The control box of an outdoor charging cable needs a lid that carries its display and keys, with the control board hung below. Measure in mm from the middle of the box's underside.

Base: rim at z=45, outline 225x93, but 81 wide beyond x=-86, corners R29 there, R35 opposite. A groove 2.2 wide and 2.6 deep runs 2 inside the outline and holds a 1.8 cord. Six 3.5x13 screws rise at (±94,±24) and (10,±37), heads at z=40. Round each, a 1.2 O-ring in a seat 6.4 across and 0.9 deep at z=45 seals against the lid.

Control board: top z=50.6, holes at (-32,±14), (4,±14), (52,±14).

Silicone keys: 11 across, at x=-32 and 4, tops z=61.1; each foot ring, 7.2 high on the board, needs 0.8 squeeze.

Window 14x31 at x=31.5 and light ring, 16.8 across, at x=-14: 1.2 flanges reach 2 further. A 115x45x0.5 film, centred at x=4, hides them.

Whole box under 75 high. Rain, -25 to +40 °C; 20,000 a year.

Most heights in this lid follow from the board and the keys. The underside of the control face lies at z = 57, which is 6.4 mm over the board, so the 7.2 mm foot rings are squeezed by 0.8 mm and seal the key openings. Bosses beside each key hold the board against that push.

The recess for the film has its floor at z = 59.5. Window and light ring drop into ledges 1.2 mm deep, so the film lies flat over their flanges. At the ends of the recess the crown stands about 2 mm above the keys, and a flat load on the box doesn't press them.

I mould it in PC-ABS V0, tough and flame retardant. The side walls are 2.8 mm, enough to carry a 1.5 mm tongue centred 2 mm in. The tongue is 1.2 mm high and leaves the cord 1.4 mm, a 22% squeeze. The screw holes end blind, so they need no seal on top. Five cross ribs, 1.6 mm thick, stiffen the crown.

CAD program (build123d, mm):

```python
"""Cover."""

import math
from functools import cache
from build123d import *

UP = (Align.CENTER, Align.CENTER, Align.MIN)
DRAFT = 0.7  # of screw holes, bosses and the band's end
PILOT = 2.35
BOX_L, BOX_W, BOX_H, BOX_R = 225, 93, 64.5, 29
BAND, BAND_X, BAND_TOP, BAND_R = 6, -86, 53.5, 4  # raised band: how proud, where it ends, its top and edges
SEAM = 45
SHELL_DRAFT = 1.5
BROW_R = 9
CROWN_ACROSS, CROWN_ALONG, CROWN_X = 110, 1600, 6  # radii of the cover's crown, and its highest place
WALL, RIM = 2.8, 4
TONGUE_W = 1.5
TONGUE_H = 1.2
CASE_SCREWS = [(x, s * y) for x, y in ((-94, 24), (10, 37), (94, 24)) for s in (-1, 1)]
COVER_RIBS, RIB_T, RIB_Z = (-68, -46, 17, 45, 70), 1.6, 53.5
PANEL_X = 4
PANEL_L = 115
PANEL_W = 45
PANEL_Z = 59.5
PAD_Z, LENS_T = 57, 1.2  # underside of the cover's recess; flanges of window and light ring
RING_X = -14
RING_OUT = 8.4
KEY_PITCH = 18
KEY_D = 11
KEYS = {"Green key": RING_X - KEY_PITCH, "Blue key": RING_X + KEY_PITCH}
WINDOW_X, WINDOW_L, WINDOW_W = 31.5, 14, 31
BOARD_T = 1.6
CONTROL_Z = 49
CONTROL_TOP = CONTROL_Z + BOARD_T
CONTROL_SCREWS = [(x, y) for x in (*KEYS.values(), 52) for y in (-14, 14)]  # a pair close beside each key


def lean(height, angle=DRAFT):
    return abs(height) * math.tan(math.radians(angle))


def turned(*points):
    """A solid of revolution about z, from (diameter, z) points."""
    with BuildPart() as part:
        with BuildSketch(Plane.XZ):
            Polygon(*[(d / 2, z) for d, z in points], align=None)
        revolve(axis=Axis.Z)
    return part.part


def post(d, tip, root):
    """A drafted boss or core pin: d across at z = tip, wider at z = root."""
    return turned((0, tip), (d, tip), (d + 2 * lean(root - tip), root), (0, root))


def plan(inset, band):
    """Outline of the box's body, or of its band, at the seam."""
    grow = BAND if band else 0
    with BuildSketch() as outline:
        with Locations(((grow - BAND) / 2, 0)):
            RectangleRounded(BOX_L - BAND + grow - 2 * inset, BOX_W - 2 * (BAND - grow + inset), BOX_R + grow - inset)
    return outline.sketch


def end_band(band, inset, draft):
    """Ends the band at x = BAND_X + inset, with a rounded edge."""
    with BuildPart() as part:
        add(band)
        split(bisect_by=Plane(Pos(BAND_X + inset, 0, SEAM) * Rot(Y=draft) * Plane.YZ.location))
        if inset < BAND_R:
            fillet([e for e in part.faces().sort_by(Axis.X)[0].edges() if abs(e.center().Z - SEAM) > 0.1], BAND_R - inset)
    return part.part


def band_plan(inset):
    with BuildSketch() as outline:
        add(plan(inset, True))
        with Locations((-BOX_L / 4, 0)):
            Rectangle(BOX_L / 2, BOX_W - 2 * inset)
    return outline.sketch


@cache
def seam_line(inset):
    """The area inside a line that follows the seam at that inset."""
    with BuildSketch() as area:
        add(band_plan(0))
        split(bisect_by=Plane.YZ.offset(BAND_X))
        fillet(area.vertices().group_by(Axis.X)[0], BAND_R)
        add(plan(0, False))
        offset(amount=-inset)
    return area.sketch


def seam_strip(width, z, height):
    with BuildPart() as strip:
        with BuildSketch(Plane.XY.offset(z)):
            add(seam_line((RIM - width) / 2))
            add(seam_line((RIM + width) / 2), mode=Mode.SUBTRACT)
        extrude(amount=height)
    return strip.part


def dome(inset):
    with BuildPart() as band:
        extrude(Pos(Z=SEAM) * band_plan(inset), BAND_TOP - SEAM - inset, taper=SHELL_DRAFT)
        fillet(band.faces().sort_by(Axis.Z)[-1].edges(), BAND_R + 1 - inset)
    with BuildPart() as part:
        extrude(Pos(Z=SEAM) * plan(inset, False), BOX_H - SEAM + 1, taper=SHELL_DRAFT)
        with BuildSketch(Plane.YZ.offset(CROWN_X)):  # the crown is the top of a large torus
            with Locations((0, BOX_H + CROWN_ACROSS - 2 * CROWN_ALONG)):
                Circle(CROWN_ACROSS - inset)
        revolve(axis=Axis((CROWN_X, 0, BOX_H - CROWN_ALONG), (0, 1, 0)), mode=Mode.INTERSECT)
        fillet(part.faces().sort_by(Axis.Z)[-1].edges(), BROW_R - inset)
        add(end_band(band.part, inset, DRAFT))
    return part.part


@cache
def make_cover():
    with BuildPart() as room:
        add(dome(WALL))
        with BuildSketch(Plane.XY.offset(PAD_Z)):
            with Locations((PANEL_X, 0)):
                RectangleRounded(PANEL_L + 4, PANEL_W + 4, 3)
        extrude(amount=BOX_H - PAD_Z, taper=-30, mode=Mode.SUBTRACT)
        with Locations(*CASE_SCREWS):
            add(post(9, SEAM, BOX_H), mode=Mode.SUBTRACT)
        with BuildSketch(Plane.XY.offset(RIB_Z)):
            with Locations(*[(x, 0) for x in COVER_RIBS]):
                Rectangle(RIB_T, BOX_W)
        extrude(amount=BOX_H - RIB_Z, taper=-0.5, mode=Mode.SUBTRACT)
        with Locations(*CONTROL_SCREWS):
            add(post(5.8, CONTROL_TOP, BOX_H), mode=Mode.SUBTRACT)
    with BuildPart() as cover:
        add(dome(0))
        add(room.part, mode=Mode.SUBTRACT)
        add(seam_strip(TONGUE_W, SEAM - TONGUE_H, TONGUE_H))
        with BuildSketch(Plane.XY.offset(PANEL_Z)):
            with Locations((PANEL_X, 0)):
                RectangleRounded(PANEL_L + 0.4, PANEL_W + 0.4, 1.7)
        extrude(amount=BOX_H - PANEL_Z + 1, taper=-30, mode=Mode.SUBTRACT)
        for grow, depth in ((2.1, LENS_T), (0.3, PANEL_Z - PAD_Z)):  # ledges and openings of window and light ring
            with BuildSketch(Plane.XY.offset(PANEL_Z)):
                with Locations((WINDOW_X, 0)):
                    RectangleRounded(WINDOW_L + 2 * grow, WINDOW_W + 2 * grow, 1 + grow)
                with Locations((RING_X, 0)):
                    Circle(RING_OUT + grow)
            extrude(amount=-depth, mode=Mode.SUBTRACT)
        with Locations(*[(x, 0, PAD_Z) for x in KEYS.values()]):
            Cylinder(KEY_D / 2 + 0.3, BOX_H - PAD_Z, align=UP, mode=Mode.SUBTRACT)
        add([Pos(x, y) * post(2.7, SEAM + (12 if abs(y) < 30 else 9), SEAM) for x, y in CASE_SCREWS], mode=Mode.SUBTRACT)
        with Locations(*CONTROL_SCREWS):
            add(post(PILOT, PAD_Z + 0.8, CONTROL_TOP), mode=Mode.SUBTRACT)
    return cover.part


result = make_cover()
```
